The middle of a servo motor's housing holds the stator and joins two end castings 45 mm apart. Datum: axis and front end, z rearward, y up.

- End spigots: front 53.98 mm, 2.5 long; rear 55.98 mm, 2 long.
- Four M3 screws enter each end by up to 5.5 mm at (26.2, 16.8) and its quarter turns. Four more tips enter the rear by 0.5 mm at (26.2, -16.8) and its quarter turns.
- Steel stator, 55.1 mm across, z 9.5 to 37.5, inserted from the rear; 1.78 N m, 40 W of heat. A 2 mm dowel at z 33.5, on top, clocks it.
- Flat top at y 30: M2.5 screws at x ±12.4, z 28.5; M3 earth stud at x -10.5, z 37.5, on bare metal; 17.2 mm wide rubber seal from z 41 to the rear.
- Outside, 7 mm bolt heads pass on the diagonals of a 70 mm circle. Room: 66 mm square.
- Up to 110 °C; 60,000 a year.

The outline is the same along the whole length, so it is extruded in 6063-T6, which also conducts the heat well. It is a 60 mm square with corners cut back to 20 mm from the centre lines. That clears the bolt heads by 0.9 mm and leaves eight lobes: four are tapped M3 at both ends, and four have extruded 3.2 mm voids for the other screws' tips.

The bores step from 54 to 55 to 56 mm toward the rear, so one chucking cuts them all and keeps the end castings in line with the stator. The shoulder at z 9.5 stops the core. The 55 mm seat is 0.1 mm under the stator's size, for a shrink fit; heating by 90 K, from 20 to 110 °C, takes back about 0.06 mm. In the middle of each side, 2.5 mm of wall is left over the seat.

The rear notch is 17 mm wide, which squeezes the seal by 0.2 mm. A 7 mm spot, 0.3 mm deep, stays free of anodising for the earth.

The part in CadQuery (millimetres):

```python
"""Frame. Names in _AT are stations along z, counted from 8 mm ahead of the frame's front end: the brief's z plus 8."""

import math
import cadquery as cq

SIDE = 60
LOBE = 20  # centre line to the wall of a corner relief
RELIEF_R, LOBE_R = 5.5, 2.8
SCREW_OUT, SCREW_ALONG = 26.2, 16.8  # a screw in each of the eight lobes
FRAME_AT = 8
BRACKET_AT = 53
DOWEL_D = 2
FRONT_SPIGOT_D = 54
GROOVES, GROOVE_FROM, GROOVE_PITCH, GROOVE_R, GROOVE_DEPTH = 6, 12, 1, 0.4, 0.22  # on both sides
REAR_SPIGOT_D = 56
REAR_SPIGOT_H = 2
FRAME_THREAD, FRAME_DRILL, FRAME_VOID = 7, 9, 3.2
WIRE_WAY_W = 17
WIRE_WAY_AT = 49
WIRE_WAY_R = 2
STATOR_DOWEL_AT = 41.5
CORE_AT = 17.5
STATOR_D = 55
BLOCK_SCREW_X = 12.4
BLOCK_SCREW_AT = 36.5
EARTH_X = 10.5
EARTH_AT = 45.5
EARTH_SEAT_D = 7
EARTH_SEAT_DEPTH = 0.3


def turned(x, y, degrees):
    a = math.radians(degrees)
    return x * math.cos(a) - y * math.sin(a), x * math.sin(a) + y * math.cos(a)


QUARTERS = (0, 90, 180, 270)
FRAME_SCREWS = [turned(SCREW_OUT, SCREW_ALONG, a) for a in QUARTERS]
COVER_SCREWS = [turned(SCREW_OUT, -SCREW_ALONG, a) for a in QUARTERS]


def at(z):
    return cq.Workplane("XY", origin=(0, 0, z))


def body(length):
    """The 60 square with its corners relieved for the mounting bolts."""
    half = SIDE / 2
    return (
        at(FRAME_AT)
        .rect(2 * half, 2 * LOBE)
        .extrude(length)
        .union(at(FRAME_AT).rect(2 * LOBE, 2 * half).extrude(length))
        .edges("|Z")
        .filter(lambda e: max(abs(e.Center().x), abs(e.Center().y)) < half - 1)
        .fillet(RELIEF_R)
        .edges("|Z")
        .filter(lambda e: abs(abs(e.Center().x) + abs(e.Center().y) - half - LOBE) < 0.01)
        .fillet(LOBE_R)
    )


def frame_extrusion():
    """The extruded outline, with its fine grooves and the voids that take the cover screws' tips."""
    length = BRACKET_AT - FRAME_AT
    grooves = [
        (sx * (SIDE / 2 + GROOVE_R - GROOVE_DEPTH), sy * (GROOVE_FROM + k * GROOVE_PITCH))
        for sx in (-1, 1)
        for sy in (-1, 1)
        for k in range(GROOVES)
    ]
    return (
        body(length)
        .cut(at(FRAME_AT).pushPoints(grooves).circle(GROOVE_R).extrude(length))
        .cut(at(FRAME_AT).pushPoints(COVER_SCREWS).circle(FRAME_VOID / 2).extrude(length))
    )


REGISTER_AT = BRACKET_AT - REAR_SPIGOT_H - 0.3
SEAT_END_AT = REGISTER_AT - 0.8
FRAME_TOP_HOLES = [(-BLOCK_SCREW_X, BLOCK_SCREW_AT, 2.5), (BLOCK_SCREW_X, BLOCK_SCREW_AT, 2.5), (-EARTH_X, EARTH_AT, 3), (0, STATOR_DOWEL_AT, DOWEL_D)]


def frame_bore():
    """Radius and station of the front register, the stator's shoulder and seat, and the rear register"""
    front, seat, rear = FRONT_SPIGOT_D / 2, STATOR_D / 2, REAR_SPIGOT_D / 2
    return [(front + 0.3, FRAME_AT), (front, FRAME_AT + 0.3), (front, CORE_AT), (seat, CORE_AT), (seat, SEAT_END_AT), (rear, REGISTER_AT), (rear, BRACKET_AT - 0.3), (rear + 0.3, BRACKET_AT)]


bore = (
    cq.Workplane("XZ")
    .polyline([(0, FRAME_AT), *frame_bore(), (0, BRACKET_AT)])
    .close()
    .revolve(360, (0, 0, 0), (0, 1, 0))
)
frame = frame_extrusion().cut(bore)

for station, way in ((FRAME_AT, 1), (BRACKET_AT, -1)):
    frame = frame.cut(at(station).pushPoints(FRAME_SCREWS).circle(3 / 2).extrude(way * FRAME_THREAD))
    frame = frame.cut(at(station).pushPoints(FRAME_SCREWS).circle(2.5 / 2).extrude(way * FRAME_DRILL))

# notch for the rubber seal, threads for the M2.5 screws and the earth stud, the dowel's hole
top = cq.Workplane("XZ", origin=(0, SIDE / 2, 0))
frame = frame.cut(
    top.center(0, WIRE_WAY_AT + 5).rect(WIRE_WAY_W, 10).extrude(8).edges("|Y").fillet(WIRE_WAY_R)
)
for x, station, d in FRAME_TOP_HOLES:
    frame = frame.cut(top.center(x, station).circle(d / 2).extrude(8))

# the earth's seat, which stays bare in the anodising
frame = frame.cut(top.center(-EARTH_X, EARTH_AT).circle(EARTH_SEAT_D / 2).extrude(EARTH_SEAT_DEPTH))

result = frame
```
